- Carries four steering servos in the tail of an underwater vehicle, dry inside.
- Datum: the hull's axis. Angles count from the top toward starboard.
- Seat: a shoulder in a Ø170 recess, open inside Ø132, with M4 threads on radius 76 at 45°, 135°, 225° and 315°.
- Servos stand behind the plate at 0°, 90°, 180° and 270°. Each has four M2.5 threads, 8 mm either side of its radius line, at radii 26.5 and 38.5. Its lead leaves at radius 32.5, through the plate, with a plug of up to 11 × 6 mm.
- Each servo reacts 4.1 N m about its radius line. Its output may stand up to 1 mm off its shaft.
- Two cables, Ø9 at 225° and Ø5 at 45°, cross at radius 31 in split grommets for a 12 mm hole in 4 mm plate. They're fixed at the far end, with plugs under 24 mm.
- 12 a year.

All interfaces lie in one plane and 1 mm of error is allowed, so a laser-cut sheet does it without machining. The grommets ask for 4 mm; I use 5052.

The disc is 169.6 mm across and centres itself in the recess with 0.2 mm all round. A servo's 4.1 N m, over screws 16 mm apart, pulls with 256 N shared by two screws, 128 N each. M2.5 takes that.

Each servo's lead passes through a slot of 15 × 7 mm between its four screws, so the plug needn't be cut off.

The two thicker cables can't be threaded through 12 mm holes with their plugs on. Each plug goes through a 24 mm window at radius 54, and the cable is then moved inward along a 9 mm slot to its hole, where the split grommet closes round it. The same window is cut on all four diagonals.

CAD program (CadQuery, mm):

```python
"""Servo plate. Z is the hull's axis and points aft, X to starboard, Y up. The servos stand on the face at z = 4."""

import math
import cadquery as cq

FLAP_SERVO_HEIGHT = 34
FLAP_SERVO_FIXING = [(y, z) for y in (-8, 8) for z in (-11, -23)]
FIN_ANGLES = (0, 270, 180, 90)  # upper, port, lower, starboard
SERVO_FACE_R = 49.5
SERVO_PLATE_R, SERVO_PLATE_T, SERVO_PLATE_SCREW_R = 85, 4, 76
SERVO_WINDOW_R, SERVO_WINDOW_D, SERVO_PLUG_SLOT = 54, 24, (15, 7)
GROMMET_R, GROMMET_HOLE, GROMMET_BORE = 31, 12, 9
MOTOR_GLAND_ANGLE = 225
SENSOR_GLAND_ANGLE = 45
CLEARANCE = {2: 2.4, 2.5: 2.9, 3: 3.4, 4: 4.5, 5: 5.5, 6: 6.6}
DIAGONALS = (45, 135, 225, 315)


def turned(y, z, angle):
    """A point given for the top, as (starboard, up), carried round to that angle."""
    a = math.radians(angle)
    return y * math.cos(a) + z * math.sin(a), z * math.cos(a) - y * math.sin(a)


SERVO_LEAD_R = SERVO_FACE_R - FLAP_SERVO_HEIGHT / 2
SERVO_SCREWS = [turned(y, SERVO_FACE_R + z, angle) for angle in FIN_ANGLES for y, z in FLAP_SERVO_FIXING]
SERVO_PLATE_HOLES = [(SERVO_SCREWS, 3),
                     ([turned(0, SERVO_PLATE_SCREW_R, angle) for angle in DIAGONALS], CLEARANCE[4]),
                     ([turned(0, SERVO_WINDOW_R, angle) for angle in DIAGONALS], SERVO_WINDOW_D),
                     ([turned(0, GROMMET_R, angle) for angle in (MOTOR_GLAND_ANGLE, SENSOR_GLAND_ANGLE)], GROMMET_HOLE)]

plate = cq.Workplane("XY").circle(SERVO_PLATE_R - 0.2).extrude(SERVO_PLATE_T)
for places, d in SERVO_PLATE_HOLES:
    plate = plate.pushPoints(places).circle(d / 2).cutBlind(SERVO_PLATE_T)

result = (
    plate
    .polarArray(SERVO_LEAD_R, 0, 360, len(FIN_ANGLES))
    .slot2D(*SERVO_PLUG_SLOT)
    .cutBlind(SERVO_PLATE_T)
    # the two cables in grommets are laid in from the windows
    .polarArray((GROMMET_R + SERVO_WINDOW_R) / 2, 90 - MOTOR_GLAND_ANGLE, 360, 2)
    .rect(SERVO_WINDOW_R - GROMMET_R, GROMMET_BORE)
    .cutBlind(SERVO_PLATE_T)
)
```
